- Carries cutting pulses, 80 V and 5 A, from a nut outside a steel cheek to a carbide contact inside it, and passes on the clamping force that holds the contact.
- Datum: the carbide's rear face. The carbide is 16 mm across with a 6.1 mm bore; an M6 screw runs through everything.
- The cheek lies from 2 to 20 mm behind the datum. An insulating liner with a 10 mm bore sits in it and ends at 22.7 mm in a flange 18 mm across. The liner must not be clamped.
- An M6 nut, 10 mm across flats, tightens against this part's outer end. The pulse lead's ring lies behind that nut.
- Surroundings: emulsion and sludge. The joint is undone when the contact is turned.
- Each machine has two wire heads with one each: 120 a year.

Force and current take the same path here, so the part is a plain metal tube with a collar. Brass C360 conducts well, doesn't rust in emulsion and turns quickly.

The body is 9.9 mm in diameter, to slide in the liner's 10 mm bore, and has a 6.1 mm bore for the screw. Its end presses on the carbide with about 42 mm², so 5 A is only 0.12 A/mm².

From the carbide to the collar it measures 23 mm, and the liner ends at 22.7. The 0.3 mm between them keeps the clamping force off the plastic; if the liner were squeezed, it would settle and the contact would loosen.

The collar is 14 mm across and 1.6 mm thick. It carries the nut, which is 11.5 mm over its corners, and stays 2 mm inside the edge of the liner's flange, so bare metal doesn't come near the cheek.

The part in CadQuery (millimetres):

```python
"""Contact sleeve.

z runs outward along the screw from the carbide's middle; the datum, the carbide's rear face, lies at z = 5.
"""

import cadquery as cq

HOLDER_HALF = 25
CONTACT_HALF = 5
CONTACT_BORE = 6.1
CONTACT_SLEEVE = (10, 14)
WASHER_M6, BUSH_END = (6.4, 12, 1.6), HOLDER_HALF + 3

body, collar = CONTACT_SLEEVE
sleeve = (
    cq.Workplane("XY", origin=(0, 0, CONTACT_HALF))
    .circle((body - 0.1) / 2)
    .extrude(BUSH_END - CONTACT_HALF)
    .faces(">Z")
    .workplane()
    .circle(collar / 2)
    .extrude(WASHER_M6[2])
    .faces("<Z or >Z")
    .edges()
    .chamfer(0.2)
    .faces(">Z")
    .workplane()
    .hole(CONTACT_BORE)
)

result = sleeve
```
